- Guides a rubber track round the front or rear end of its loop on a slope mower.
- Datum: the wheel's centre. The track's inner face runs at a radius of 81 mm.
- Two rows of track lugs, 36 mm high, pass beside the wheel. They stand 23.5 mm apart at the foot and 30 mm at the tips.
- It turns on two sealed ball bearings, 20 × 47 × 14 mm, whose outer faces are 46 mm apart.
- Load: 990 N radially, and up to 500 N sideways at the rim.
- Speed: about 85 rpm.
- Mud must fall out; stones get in.
- 4,000 a year.

Mud, stones and slow turning suit a plain iron wheel, and 4,000 a year suit a sand mould. The casting has 2° of draft from a middle parting, and 2 mm of stock on tread and hub faces.

The rim is 20 mm wide, which leaves about 1.8 mm to the lugs on each side, and 11 mm thick. Four windows let mud out.

The spokes between them are 16 × 10 mm. If one spoke took the whole side load, 500 N × 46 mm over 267 mm³ would give about 86 MPa, which cast iron bears.

The hub is 60 mm across and 46 mm long. Each end is turned to a 14 mm deep seat, 15 µm under the bearing's 47 mm, because the outer ring turns with the wheel and would creep in a loose seat. Between the seats a 41 mm bore leaves a shoulder for each bearing. Tilting by the side load puts 500 × 81 / 32 = 1.3 kN on each bearing.

The part in CadQuery (millimetres):

```python
"""End wheel."""

import math
import cadquery as cq

WHEEL_R = 81
RIM_W, RIM_T, SPOKE_W, SPOKE_T, HUB_D, HUB_L, HUB_BORE = 20, 11, 16, 10, 60, 46, 41
BEARING_D = 47
BEARING_W = 14
SEAT_D = BEARING_D - 0.015  # N7: the outer ring turns with the wheel
DRAFT, STOCK = 2, 2  # of the castings


def turned(half):
    """A profile (r, z), mirrored about z = 0 and revolved about z."""
    points = [*half, *[(a, -z) for a, z in half[::-1]]]
    return cq.Workplane("XZ").polyline(points).close().revolve(360, (0, 0), (0, 1))


def round_edges(body, z, r_min, r_max, radius):
    """Fillet the circular edges at +z and -z whose radii lie between r_min and r_max."""
    return (
        body.edges("%CIRCLE")
        .filter(lambda e: abs(abs(e.Center().z) - z) < 0.01 and r_min < e.radius() < r_max)
        .fillet(radius)
    )


def spoke_window(inner, outer, spoke, r, half):
    """One of the four windows between hub and rim, widening to both sides of the parting."""
    middle = (spoke + outer) / 2
    sketch = (
        cq.Sketch()
        .circle(outer)
        .circle(inner, mode="s")
        .push([(middle, middle)])
        .rect(outer, outer, mode="i")
        .reset()
        .vertices()
        .fillet(r)
    )
    return cq.Workplane("XY").placeSketch(sketch).extrude(half, taper=-DRAFT).mirror("XY", union=True)


def wheel_casting(r):
    """A spoked wheel, with stock on the tread and on the hub's faces."""
    lean, rim, hub = math.tan(math.radians(DRAFT)), r - RIM_T, HUB_D / 2
    casting = turned([
        (r + STOCK + RIM_W / 2 * lean, 0),
        (r + STOCK, RIM_W / 2),
        (rim, RIM_W / 2),
        (rim - 1, SPOKE_T / 2),
        (hub + 0.7, SPOKE_T / 2),
        (hub, HUB_L / 2 + STOCK),
        (0, HUB_L / 2 + STOCK),
    ])
    casting = round_edges(casting, RIM_W / 2, rim - 0.5, r + STOCK + 1, 2)
    casting = round_edges(casting, SPOKE_T / 2, rim - 1.5, rim, 2.5)
    casting = round_edges(casting, SPOKE_T / 2, hub, hub + 1, 3)

    window = spoke_window(hub + 4.5, rim - 4, SPOKE_W, 6, SPOKE_T / 2 + 1)
    for turn in range(0, 360, 90):
        casting = casting.cut(window.rotate((0, 0, 0), (0, 0, 1), turn))
    return casting


r = WHEEL_R

seat, end, land = SEAT_D / 2, HUB_L / 2, HUB_L / 2 - BEARING_W
half = [(HUB_BORE / 2, land), (seat, land), (seat, end - 0.8), (seat + 0.8, end), (0, end)]

result = (
    wheel_casting(r)
    .intersect(cq.Workplane("XY").circle(r).extrude(end, both=True))
    .cut(turned(half))  # two seats for 6204 bearings
)
```
